A drone's frame is built from 25 mm tubes held between flat plates. At most places where a tube is gripped, two identical pieces close round it, face to face. Design that piece; 54,000 are needed a year.

Measured from the tube's axis:
- The plates lie 15.5 mm away on either side. Ten of an aircraft's 54 clamps have a plate on one side only; there the screws' 5.5 mm heads press on the piece itself.
- Two M3 screws run from plate to plate, 15.5 mm to either side of the axis. They are tightened to 0.5 N m, about 830 N each.
- Friction alone must hold the tube against 5 N m of twist.
- Clamps may stand side by side at 8 mm pitch.
- Tubes are pushed in from the end during repairs.
- Weight counts, as one aircraft holds 108.

At 54,000 a year a mould is the obvious route, and glass-filled nylon keeps its shape under screw load. The mould opens across the split. Bosses taper from 7.5 to 7 mm and screw holes from 3.6 to 3.3, so cavity and core both release.

Each half stops 0.25 mm short of the tube's axis. The 0.5 mm gap in a pair lets the screws squeeze the tube instead of closing plastic on plastic. At a friction of 0.2 they hold 2 × 1,660 N × 0.2 × 12.5 mm = 8 N m.

The ring is 2.5 mm thick and ends at 15 mm radius, half a millimetre below the plate, so the bosses alone carry the plate. Each sees 830 N on 30 mm², or 28 MPa. A screw head that presses straight on a boss has only 15 mm², which makes 55 MPa and lets nylon creep; a 7 × 0.5 mm washer under each such head brings it back to 28 MPa. A 4 mm web ties bosses and ring together.

The ring is 6.5 mm wide, and neighbouring bosses clear each other by 0.5 mm. Lead-ins of 0.4 mm at both faces guide the tube.

The model, in build123d:

```python
"""Clamp half."""

from build123d import *

TUBE_D = 25
CLAMP = 15.5  # from a tube's axis to the clamp's screws, and to its faces
CLAMP_GAP = 0.5  # between two halves, so that the screws squeeze the tube; at 0.5 N m on the screws a clamp holds 8 N m
CLAMP_BOSS, CLAMP_BOSS_TOP, CLAMP_RING, CLAMP_W = 7.5, 7, 15, 6.8
CLAMP_HOLE, CLAMP_HOLE_TOP = 3.6, 3.3  # cored with draft
CLAMP_WEB, CLAMP_WEB_H, CLAMP_LEAD = 4, 12, 0.6
ON_FLOOR = (Align.CENTER, Align.CENTER, Align.MIN)


def clamp_holes(*stations):
    """The screws of clamps that stand along x."""
    return [(x, y) for x in stations for y in (-CLAMP, CLAMP)]


def clamp_bore(length):
    """The room for the tube, with a lead-in at both faces of the clamp."""
    half = [(length / 2, 0), (length / 2, TUBE_D / 2 + CLAMP_LEAD), (CLAMP_W / 2, TUBE_D / 2 + CLAMP_LEAD), (CLAMP_W / 2 - CLAMP_LEAD, TUBE_D / 2)]
    with BuildPart() as room:
        with BuildSketch():
            Polygon(*half, *[(-x, r) for x, r in half[::-1]], align=None)
        revolve(axis=Axis.X)
    return room.part


def half_ring():
    """Half a clamp's ring with its two bosses, before the split and the holes."""
    bore, room = TUBE_D / 2, clamp_bore(TUBE_D)
    with BuildPart() as clamp:
        with BuildSketch() as section:
            Polygon((-CLAMP_W / 2, bore - 0.5), (CLAMP_W / 2, bore - 0.5), (CLAMP_W / 2 - 0.5, CLAMP_RING), (0.5 - CLAMP_W / 2, CLAMP_RING), align=None)
            fillet(section.vertices().sort_by(Axis.Y)[-2:], 1.5)
        revolve(axis=Axis.X, revolution_arc=180)
        with BuildSketch(Plane.XZ) as web:
            Trapezoid(CLAMP_WEB, CLAMP_WEB_H, 88, align=(Align.CENTER, Align.MIN))
            fillet(web.vertices().sort_by(Axis.Y)[-2:], 1)
        extrude(amount=CLAMP, both=True)
        with Locations(*clamp_holes(0)):
            Cone(CLAMP_BOSS / 2, CLAMP_BOSS_TOP / 2, CLAMP, align=ON_FLOOR)
        add(room, mode=Mode.SUBTRACT)
    return clamp.part


half = half_ring()
with BuildPart() as clamp:
    add(half)
    Box(TUBE_D, 4 * CLAMP, CLAMP_GAP, mode=Mode.SUBTRACT)
    with Locations(*clamp_holes(0)):
        Cone(CLAMP_HOLE / 2, CLAMP_HOLE_TOP / 2, CLAMP, align=ON_FLOOR, mode=Mode.SUBTRACT)

result = clamp.part
```
